This sleeve is the scrubbing surface of one roller half on a pool robot, and carries part of its weight. It goes on a PVC tube, 63 mm in diameter. From the tube's inner end it must reach 136.5 mm along it, to a flange that is slipped on afterwards. A tab on that flange, 10 mm wide and 12 mm long, reaches back over the sleeve at 36 to 39 mm radius, and the sleeve has to keep it from turning. At the inner end a hub flange of 36 mm radius stops the sleeve. It must run at 41 mm radius, level with the drive track. Up to 5.2 N m may pass from tube to sleeve. It works on tile, liner and concrete in chlorinated water, and 40,000 are made a year.

It must grip the tube, flex on the floor and leave liners unmarked, so it is a soft TPE, moulded in one piece.

The sleeve is meant to hold without glue or key. The bore is 60 mm, so the sleeve is stretched by 5 % over the tube, and by 4.5 % at the middle of its wall. With a wall of 4.6 mm, a modulus of 5 MPa and a friction of 0.5, that grip holds about 14 N m when new. But soft TPE that is kept stretched loses a third to a half of its stress in time. That leaves 7 to 9 N m, above the 5.2 N m asked. A bore of 61.8 mm would hold 6 N m when new but only 3 to 4 N m later, and the sleeve could slip. With half the stress gone, the grip still needs a friction of nearly 0.4. I would test it wet. Dry, the sleeve would take some 440 N to push on, so it is floated on with compressed air.

On the tube, thirty-six straight fins stand on the 36 mm body and reach 41 mm. They taper from 2.4 to 1.4 mm, so they bend near the tip and leave the mould easily. About 6 mm between the tips lets grit pass.

One fin stops 12.5 mm short of the outer end. The flange's tab drops into that gap, and the two fins beside it keep it from turning.

The sleeve is moulded smaller and longer than it runs, with the body at 34.6 mm radius, the fin tips at 39.6 mm and a length of 139 mm. On the tube the stretch pushes body and fins out by 1.4 mm, to 36 and 41 mm, and takes back some 2 mm of the length. Moulded at 36 and 41 mm, they would end up over 1 mm too far out: the sleeve would run proud of the track, and its body would press on the flange's tab.

The part in build123d (millimetres):

```python
"""Brush sleeve, as moulded. Z runs outward along the tube, whose inner end lies at z = 21.5."""

import math
from build123d import *

DRAFT = 1
TIP_R = 39.6  # of the fins; on the tube they run at 41
TUBE_X = (21.5, 186)
TUBE_D = 63
SLEEVE_X, SLEEVE_R = 160.5, 34.6  # outer end and body; on the tube they come to 158 and 36
STRETCHED_D = TUBE_D - 3  # bore of the sleeve, which is stretched over the tube
FINS, FIN_T = 36, (2.4, 1.4)  # count and thickness
FLANGE_TAB = (10, 12)  # width and length of the tab that keys the outer flange to the sleeve
CUT = Mode.SUBTRACT


def level(z):
    return Plane.XY.offset(z)


def pad(size, z0, z1, at=((0, 0),), r=0, mode=Mode.ADD, draft=DRAFT, turn=0, on=Plane.XY):
    """Blocks of that size at z0 that run to z1 and narrow by their draft; r rounds the upright corners."""
    with BuildSketch(on.offset(z0)) as outline:
        with Locations(*at):
            RectangleRounded(*size, r, rotation=turn) if r else Rectangle(*size, rotation=turn)
    extrude(outline.sketch, amount=abs(z1 - z0), dir=on.z_dir * (1 if z1 > z0 else -1), taper=draft, mode=mode)


tip = math.sqrt(TIP_R**2 - (FIN_T[1] / 2) ** 2)
with BuildPart() as sleeve:
    with BuildSketch(level(TUBE_X[0])):
        Circle(SLEEVE_R)
        with PolarLocations(0, FINS):
            Polygon((SLEEVE_R - 0.5, -FIN_T[0] / 2), (tip, -FIN_T[1] / 2), (tip, FIN_T[1] / 2), (SLEEVE_R - 0.5, FIN_T[0] / 2), align=None)
        Circle(STRETCHED_D / 2, mode=CUT)
    extrude(amount=SLEEVE_X - TUBE_X[0])
    pad((10, 4), SLEEVE_X, SLEEVE_X - FLANGE_TAB[1] - 0.5, [(SLEEVE_R + 5, 0)], mode=CUT, draft=0)  # one fin stops short of the flange's tab

result = sleeve.part
```
